Roof and sides of a robot's outer cover. Datum: x from the centre plane, y back from the hull's front wall, z from the deck, in mm.

- Hull: 472 wide, 797 long. M6 nuts in its sides, heads 1.5 proud, at y 11, 216, 482, 786; z −25, −30, −30, −25.
- Equipment stand: top at z 175, centred at y 342, six M6 on an 80 circle, two of them on the centre plane. A 120 opening at y 232.
- End panels: upright to z 100, then sloping to the roof's edges at y 116 and 536. M6 nuts at z 76, 14 in from each end; up the slopes, 10.5 in, at 37, 120 (front) and 84, 172, 256 (rear); under the roof, 15 in, at x ±11, ±183 (front) and ±11, ±147 (rear).
- Stop switch, left, at y 393, z 135: 19 neck, two M5 48 apart along y.
- The equipment's weight bypasses it. Outdoors. 120 a year.

With no equipment load to carry, thin sheet will do: 1.2 mm DC01 steel, laser cut, bent and powder coated. Roof and both sides are one piece with four bends, so no seam runs along the top.

The sides stand upright to z 100 and then lean in by 17 degrees to a roof 432 mm wide. The crease stiffens a side that is 803 mm long. The roof's underside meets the stand at z 175.

Inside, the skirts are 475.3 mm apart. That clears the 472 mm hull and its nut heads with 0.15 mm a side left for paint, so the screws pull the skirt onto the heads without bending it. Screw holes are 7.5 mm for M6, because thirty of them must line up across bent parts.

The left side takes the switch through a 20 mm hole, and has no socket hole behind it. No part of the robot would use a 27 mm hole there with four small ones round it, and outdoors all five would let in rain and dirt.

The model, in CadQuery:

```python
"""Cover shell. x runs to the left, y to the rear, z up; the hull's front wall is at y -414 and the deck at z 441."""

from math import atan2, cos, degrees, radians, sin, tan
import cadquery as cq

HULL_HALF = 236
HULL_FRONT = -414
HULL_BACK = 383
COVER_T = 1.2
COVER_R = 1.5
SCREW_EDGE = 14
SLOPE_EDGE = 10.5
RIVET_NUT_HEAD = 1.5
COATS = 0.15
COVER_PLAY = RIVET_NUT_HEAD + COATS
COVER_OUT = COVER_PLAY + COVER_T
COVER_HALF, COVER_FRONT, COVER_BACK = HULL_HALF + COVER_OUT, HULL_FRONT - COVER_OUT, HULL_BACK + COVER_OUT
SKIRT_Z, CREASE_Z, ROOF_Z, ROOF_HALF, ROOF_FRONT, ROOF_BACK = 398, 541, 617, 216, -298, 122
LEAN = atan2(COVER_HALF - ROOF_HALF, ROOF_Z - CREASE_Z)
SLOPE = (ROOF_Z - CREASE_Z) / cos(LEAN)  # from the crease up to the roof's edge
BEND_LAND = 3  # the sloping edges run out square into the roof's bends
LOW_SCREW_Z = 411
CORNER_SCREW_Z = 416
HIGH_SCREW_Z = 517
SKIRT_SCREW_YS = (-198, 68)
NOSE_SCREWS, TAIL_SCREWS, NOSE_ROOF_XS, TAIL_ROOF_XS, ROOF_EDGE = (37, 120), (84, 172, 256), (-183, -11, 11, 183), (-147, -11, 11, 147), 15
HATCH_Y, HATCH_D, MOUNT_Y, MOUNT_PCD, MOUNT_D = -182, 120, -72, 80, 7
KNOB_Y = -21
FITTING_Z = 576
KNOB_SCREWS = 48
M6_WIDE = 7.5
REACH = 7


def step(point, angle, along, aside=0):
    """The point that lies so far along the direction, and so far to its left."""
    c, s = cos(radians(angle)), sin(radians(angle))
    return (point[0] + along * c - aside * s, point[1] + along * s + aside * c)


def heading(a, b):
    return degrees(atan2(b[1] - a[1], b[0] - a[0]))


def under_slope(end, roof_end, along, below):
    """A point on the leaning side (y, and way up from the crease), so far up the slope and so far below its edge."""
    return step((end, 0), heading((end, 0), (roof_end, SLOPE)), along, below if end > 0 else -below)


SKIRT_SCREWS = [(COVER_FRONT + SCREW_EDGE, CORNER_SCREW_Z), *[(y, LOW_SCREW_Z) for y in SKIRT_SCREW_YS], (COVER_BACK - SCREW_EDGE, CORNER_SCREW_Z)]
HIGH_SCREWS = [(COVER_FRONT + SCREW_EDGE, HIGH_SCREW_Z), (COVER_BACK - SCREW_EDGE, HIGH_SCREW_Z)]
SLOPE_SCREWS = ([under_slope(COVER_FRONT, ROOF_FRONT, along, SLOPE_EDGE) for along in NOSE_SCREWS]
                + [under_slope(COVER_BACK, ROOF_BACK, along, SLOPE_EDGE) for along in TAIL_SCREWS])
ROOF_SCREWS = [(x, ROOF_FRONT + ROOF_EDGE) for x in NOSE_ROOF_XS] + [(x, ROOF_BACK - ROOF_EDGE) for x in TAIL_ROOF_XS]

# Bends: outer radius, distance from the corner to the bend's start, and centre in x and z
outer = COVER_R + COVER_T
lean = degrees(LEAN)
crease_back = outer * tan(LEAN / 2)
roof_back = outer * tan(radians(90 - lean) / 2)
crease_centre = (COVER_HALF - outer, CREASE_Z - crease_back)
roof_centre = (ROOF_HALF - roof_back, ROOF_Z - outer)
roof_mid = (lean + 90) / 2

# The crease's bend is as long as the leaning side's lower edge
run = crease_back / (SLOPE - BEND_LAND)
bend_front = COVER_FRONT + run * (ROOF_FRONT - COVER_FRONT)
bend_back = COVER_BACK + run * (ROOF_BACK - COVER_BACK)

# Planes on the outer faces of the left side
side_plane = cq.Workplane("YZ", origin=(COVER_HALF, 0, 0))
lean_plane = cq.Workplane(cq.Plane(origin=(COVER_HALF, 0, CREASE_Z), xDir=(0, 1, 0), normal=(cos(LEAN), 0, sin(LEAN))))
roof_plane = cq.Workplane("XY", origin=(0, 0, ROOF_Z))

# Skirt, up to the crease's bend
skirt = (
    cq.Workplane("XY", origin=(COVER_HALF - COVER_T, COVER_FRONT, SKIRT_Z))
    .box(COVER_T, COVER_BACK - COVER_FRONT, CREASE_Z - crease_back - SKIRT_Z, centered=False)
)

# The crease's bend
crease = (
    cq.Workplane("XZ", origin=(0, bend_back, 0))
    .moveTo(*step(crease_centre, 0, outer))
    .threePointArc(step(crease_centre, lean / 2, outer), step(crease_centre, lean, outer))
    .lineTo(*step(crease_centre, lean, COVER_R))
    .threePointArc(step(crease_centre, lean / 2, COVER_R), step(crease_centre, 0, COVER_R))
    .close()
    .extrude(bend_back - bend_front)
)

# Leaning side, between the bends
slope = (
    lean_plane
    .polyline([
        (bend_front, crease_back),
        (bend_back, crease_back),
        (ROOF_BACK, SLOPE - BEND_LAND),
        (ROOF_BACK, SLOPE - roof_back),
        (ROOF_FRONT, SLOPE - roof_back),
        (ROOF_FRONT, SLOPE - BEND_LAND),
    ])
    .close()
    .extrude(-COVER_T)
)

# Half of the roof with its bend
roof = (
    cq.Workplane("XZ", origin=(0, ROOF_BACK, 0))
    .moveTo(0, ROOF_Z)
    .lineTo(*step(roof_centre, 90, outer))
    .threePointArc(step(roof_centre, roof_mid, outer), step(roof_centre, lean, outer))
    .lineTo(*step(roof_centre, lean, COVER_R))
    .threePointArc(step(roof_centre, roof_mid, COVER_R), step(roof_centre, 90, COVER_R))
    .lineTo(0, ROOF_Z - COVER_T)
    .close()
    .extrude(ROOF_BACK - ROOF_FRONT)
)

# Screw holes that both sides share
half = (
    skirt.union(crease).union(slope).union(roof)
    .copyWorkplane(side_plane)
    .pushPoints(SKIRT_SCREWS + HIGH_SCREWS)
    .circle(M6_WIDE / 2)
    .cutBlind(-REACH)
    .copyWorkplane(lean_plane)
    .pushPoints(SLOPE_SCREWS)
    .circle(M6_WIDE / 2)
    .cutBlind(-REACH)
)
cover = half.mirror("YZ", union=True)

# Roof: screws, hatch and mount
cover = (
    cover
    .copyWorkplane(roof_plane)
    .pushPoints(ROOF_SCREWS)
    .circle(M6_WIDE / 2)
    .cutBlind(-REACH)
    .copyWorkplane(roof_plane)
    .pushPoints([(0, HATCH_Y)])
    .circle(HATCH_D / 2)
    .cutBlind(-REACH)
    .copyWorkplane(cq.Workplane("XY", origin=(0, MOUNT_Y, ROOF_Z)))
    .polarArray(MOUNT_PCD / 2, 30, 360, 6)
    .circle(MOUNT_D / 2)
    .cutBlind(-REACH)
)

# Knob on the left side
knob_up = (FITTING_Z - CREASE_Z) / cos(LEAN)
result = (
    cover
    .copyWorkplane(lean_plane)
    .pushPoints([(KNOB_Y, knob_up)])
    .circle(20 / 2)
    .cutBlind(-REACH)
    .copyWorkplane(lean_plane)
    .pushPoints([(KNOB_Y + s * KNOB_SCREWS / 2, knob_up) for s in (1, -1)])
    .circle(5.5 / 2)
    .cutBlind(-REACH)
)
```
